- One press from above on this button stops a robotic mower and frees its sprung hatch. Datum: the pivot axis, rearward and upward positive.
- Pivot: two 3 mm pins, from lug faces at x = ±70 out to x = ±75.5.
- Tray below: flat, at height -5.
- Microswitch plunger: x = 20, 12 mm behind the axis, top at height 7.5, at most 2 mm of stroke.
- Return spring: 9 mm outside, on the tray at x = -14, 22 mm behind.
- Hatch: its rear edge is 10 mm ahead of the axis. A hook on it, 30 mm wide, has its tip 6.4 mm ahead and its top at height 30. The button must hold the hook down until pressed.
- The outside continues the hatch's surface, a round boss at height 33. An orange pad will be welded on top.
- Hit by hand or foot, in rain and sun; 50,000 a year.

Three things have to happen in one press, so I make the button a rocker and let its height do the work. Pressed at the back, it turns 7 degrees. The plunger, 12 mm from the axis, then goes down 1.5 mm. The front edge of the roof, 30 mm above the axis, moves back by almost 4 mm. It laps the hatch's hook by only 2 mm, so the hatch is free.

The lower edge is the stop in both positions. Its front rests on the tray at rest, and its sloping rear meets the tray at 7 degrees, so a kick goes into the tray and not into the switch.

It is a 2.5 mm ASA shell, moulded to match the hatch. Inside hang a hollow peg that centres the spring and a finger 1.8 mm thick that touches the plunger. The pins run in 3.2 mm holes through the side walls, formed by slide pins. Two holes in the roof place the pad.

The part in FreeCAD (millimetres):

```python
"""Stop button. The pivot axis lies along x at y = 190, z = 207; +y is rearward and +z upward."""

import math
import FreeCAD as App
import Part
from FreeCAD import Vector

THIN = 2.5
CONSOLE_TOP = 202
PIN = 3
POD, POD_BROW, POD_LEAN, POD_CORNERS = ((79, 21), (85, 240)), 10, 4, (12, 82, 82, 12)
POD_FOOT, POD_TOP, POD_SEAM = 203, 234, 180.8
DOME_Y = 160
DOME_R = (71, 65)
DOME_TOP = 240
PAD_PINS = ((34, 204),)
ROCKER = (190, 207)
ROCKER_LUG = 70
STOP_TRAVEL = 7
STOP_SPRING_AT, STOP_SPRING, STOP_SWITCH_AT, STOP_SWITCH = (-14, 212), (9, 0.8), (20, 202), (20, 6.4, 10)
UP = Vector(0, 0, 1)
DOWN = Vector(0, 0, -1)
RIGHT = Vector(1, 0, 0)


def tan(degrees):
    return math.tan(math.radians(degrees))


def both(places):
    """Places on the right, and their mirror images on the left."""
    return [(side * x, *rest) for x, *rest in places for side in (1, -1)]


def whole(half):
    """A closed outline from its right half."""
    return [*half, *((-x, y) for x, y in reversed(half) if x)]


def peg(at, d, length, way, draft):
    """A boss or a core pin: d across at its root, narrowing along way."""
    return Part.makeCone(d / 2, d / 2 - length * tan(draft), length, Vector(*at), way)


def rounded(corners, z, radii, inset):
    """A level outline through corners (anticlockwise), rounded by radii and moved inward by inset."""
    points, ends, edges = [Vector(x, y, z) for x, y in corners], [], []
    for before, p, after, radius in zip(points[-1:] + points, points, points[1:] + points[:1], radii):
        a, b = (p - before).normalize(), (after - p).normalize()
        turn = math.atan2(a.cross(b).z, a.dot(b))
        tip = p + UP.cross(a + b) * (inset / (1 + a.dot(b)))
        radius = radius - inset
        run = radius * math.tan(turn / 2)
        middle = tip + (b - a).normalize() * (radius / math.cos(turn / 2) - radius)
        ends.append((tip - a * run, middle, tip + b * run))
    for corner, following in zip(ends, ends[1:] + ends[:1]):
        edges.append(Part.Arc(*corner).toShape())
        edges.append(Part.LineSegment(corner[2], following[0]).toShape())
    return Part.Wire(edges)


def oblong(x, y, wide, long, z):
    corners = [
        Vector(x - wide / 2, y - long / 2, z),
        Vector(x + wide / 2, y - long / 2, z),
        Vector(x + wide / 2, y + long / 2, z),
        Vector(x - wide / 2, y + long / 2, z),
    ]
    return Part.makePolygon(corners + corners[:1])


def block(x, y, wide, long, z0, z1, draft):
    """A drafted block: its size holds at z0 and narrows toward z1."""
    inset = (z1 - z0) * tan(draft)
    return Part.makeLoft([oblong(x, y, wide, long, z0), oblong(x, y, wide - 2 * inset, long - 2 * inset, z1)], True, True)


def sideways(profile, x0=-300, x1=300):
    """A side view (y, z; anticlockwise) drawn out along x."""
    points = [Vector(x0, y, z) for y, z in profile]
    return Part.Face(Part.makePolygon(points + points[:1])).extrude(RIGHT * (x1 - x0))


def tube(x, y, root, length, d):
    """A hollow peg that guides a spring."""
    way = UP if length > 0 else DOWN
    return peg((x, y, root), d, abs(length), way, 2).cut(peg((x, y, root), d - 3.6, abs(length), way, -0.5))


def pin_holes(at, d, x0, x1):
    return [Part.makeCylinder(d / 2, x1 - x0, Vector(side * x0, *at), RIGHT * side) for side in (1, -1)]


def pod_body(depth):
    """Hatch and stop button as one solid, with the round boss that runs over both."""
    (front, start), (rear, end) = POD
    brow = [(front + POD_BROW * (rear - front) / (end - start), start + POD_BROW), (rear, end)]
    top = POD_TOP - depth
    low = rounded(whole(POD), POD_FOOT - 1, POD_CORNERS, depth)
    high = rounded(whole(brow), top, POD_CORNERS, POD_LEAN + depth * 0.87)
    pod = Part.makeLoft([low, high], True, True)
    pod = pod.makeFillet(4 - depth, [e for e in pod.Edges if e.CenterOfMass.z > top - 0.01])
    slope = depth * 0.42
    dome = Part.makeCone(DOME_R[0] - slope, DOME_R[1] - slope, DOME_TOP - POD_TOP, Vector(0, DOME_Y, top))
    return pod.fuse(dome).removeSplitter()


def rocker_sole():
    """The stop button's lower edge in side view: its front rests on the tray, and its back meets the tray when it is pressed."""
    (pivot_y, pivot_z), turn = ROCKER, math.radians(STOP_TRAVEL)
    front, back = POD_SEAM + 0.45, POD[1][1] - 0.6
    heel = pivot_z + (CONSOLE_TOP - pivot_z + (back - pivot_y) * math.sin(turn)) / math.cos(turn)
    return (front, CONSOLE_TOP + 0.01), (back + 10, heel + 10 * (heel - CONSOLE_TOP) / (back - front))


def rocker_zone():
    """The pod's rear part."""
    front, back = rocker_sole()
    return sideways([front, back, (back[0], 245), (POD_SEAM + 0.9, 245)])


under = DOME_TOP - THIN
rocker = pod_body(0).common(rocker_zone())
rocker = rocker.cut(pod_body(THIN))
# what follows is: spring guide, finger on the switch, pivots, holes for the pad
rocker = rocker.fuse([
    tube(*STOP_SPRING_AT, under, -12, STOP_SPRING[0] - 2.4),
    block(*STOP_SWITCH_AT, 1.8, 8, CONSOLE_TOP + STOP_SWITCH[2] + 2.5, under, draft=-0.5),
]).removeSplitter()
rocker = rocker.cut(pin_holes(ROCKER, PIN + 0.2, ROCKER_LUG, 85))
rocker = rocker.cut([Part.makeCylinder(1.6, 3 * THIN, Vector(x, y, under - THIN)) for x, y in both(PAD_PINS)])

result = rocker.removeSplitter()
Part.show(result)
```
